Door in the side of a robot's control cabinet. Origin: the hinge line at mid-height; x runs toward the locks.

- Opening: 541 × 912 mm, with the upper corner away from the hinges cut off at 44°. The gap's middle line is 538 × 909 mm, the cut 234 mm across; keep a 3 mm gap.
- A foam seal on a seat 18 mm behind the outer face, to be squeezed to 2 mm by the door's edge.
- Three hinges at heights −390, 0 and 390, each with two M5 screws at x = 15, ±13 mm from its middle.
- Two quarter-turn locks with 22 mm necks and flats 20 mm apart. Their cams reach 42 mm and must catch a rim that starts 14 mm inside the gap line.
- A snap-in pull, 32 × 92 mm.
- Opened by fitters, dry hall; 200 a year.

The seal wants a straight, stiff edge, and a flat sheet this size would bow between its locks. So the door is a shallow tray of 1.5 mm DC01, laser cut and folded, 535 × 906 mm outside. Its flanges end 16 mm behind the face and press the foam to 2 mm along all five sides. Folding alone would leave the tray's five corners open: slits 1 to 2 mm wide between the flanges' ends would let dust in past the foam. So the corners are welded shut over their whole height and ground to a 3 mm radius, flush with the flanges, before the door is painted.

Both locks sit 44 mm in from the gap line, so their cams overlap the rim by 12 mm. One is at (494, −252). The other is square to the sloping edge, near (432, 270), because that corner would otherwise have nothing to pull it in. Their 22.5 mm holes have flats 20.2 mm apart, which stop the locks turning with the key.

The pull sits at x = 469 at mid-height, far from the hinges, so that the door opens with little force. Six 6.4 mm holes take press-in M5 nuts, since 1.5 mm sheet is too thin to thread.

The part in OpenSCAD (millimetres):

```openscad
// Console door.

$fn = 96;

SKIN = 1.5;
SLOPE = 44;
DOOR_H = 909;
DOOR_GAP = 3;
DOOR_LIP = 16;
FRONT_DOOR_W = 538;
DOOR_CORNER = 234;
HINGE_ZS = [-390, 0, 390];
HINGE_HOLE_X = 15;
HINGE_HOLE_Y = 13;
LOCK_INSET = 44;
LOCK_Z = 252;
CORNER_LOCK_X = 432;
LOCK_FLATS = 20;
PULL_INSET = 69;
PULL_W = 32;
PULL_H = 92;
PANEL_HOLE = 22.5;
CLINCH_HOLE = 6.4;
eps = 0.1;

// x runs from the hinge line to the locks, z out of the cabinet. The outline follows the middle of the gap.
TAN = tan(SLOPE);
FRONT_OUTLINE = [
    [0, -DOOR_H / 2],
    [FRONT_DOOR_W, -DOOR_H / 2],
    [FRONT_DOOR_W, DOOR_H / 2 - DOOR_CORNER * TAN],
    [FRONT_DOOR_W - DOOR_CORNER, DOOR_H / 2],
    [0, DOOR_H / 2]
];
CORNER_LOCK = [
    CORNER_LOCK_X,
    DOOR_H / 2 - (CORNER_LOCK_X - FRONT_DOOR_W + DOOR_CORNER) * TAN - LOCK_INSET * norm([1, TAN])
];

// The inward normal of the edge from a to b.
function normal(a, b) = [a.y - b.y, b.x - a.x] / norm(b - a);

function inset_corner(b, m, n, by) = b + (m + n) * by / (1 + m * n);

// A counter-clockwise polygon, moved inward.
function inset(points, by) =
    let (count = len(points))
    [for (i = [0 : count - 1])
        inset_corner(
            points[i],
            normal(points[(i + count - 1) % count], points[i]),
            normal(points[i], points[(i + 1) % count]),
            by
        )];

// A round post with a domed top, the dome centred at the bend's height.
module post(r, bottom) {
    rotate_extrude()
        polygon(concat(
            [[0, bottom], [r, bottom]],
            [for (i = [0 : 24]) [r * cos(i * 90 / 24), r * sin(i * 90 / 24) - 2 * SKIN]]
        ));
}

module block(corners, r, bottom) {
    hull()
        for (p = corners)
            translate(p) post(r, bottom);
}

// A sheet whose outer face is z = 0, with a flange folded down along each edge. Its corners are welded shut and ground round.
module tray(outline, depth) {
    flat = inset(outline, 2 * SKIN);
    difference() {
        block(flat, 2 * SKIN, -depth);
        block(flat, SKIN, -depth - eps);
    }
}

module window() {
    translate([0, 0, -SKIN - eps])
        linear_extrude(SKIN + 2 * eps)
            children();
}

module lock_hole() {
    intersection() {
        circle(d = PANEL_HOLE);
        square([30, LOCK_FLATS + 0.2], center = true);
    }
}

difference() {
    tray(inset(FRONT_OUTLINE, DOOR_GAP / 2), DOOR_LIP);

    window()
        for (y = HINGE_ZS, way = [1, -1])
            translate([HINGE_HOLE_X, y + way * HINGE_HOLE_Y])
                circle(d = CLINCH_HOLE);

    window()
        translate(CORNER_LOCK) rotate(90 - SLOPE) lock_hole();
    window()
        translate([FRONT_DOOR_W - LOCK_INSET, -LOCK_Z]) lock_hole();

    window()
        translate([FRONT_DOOR_W - PULL_INSET, 0])
            square([PULL_W, PULL_H], center = true);
}
```
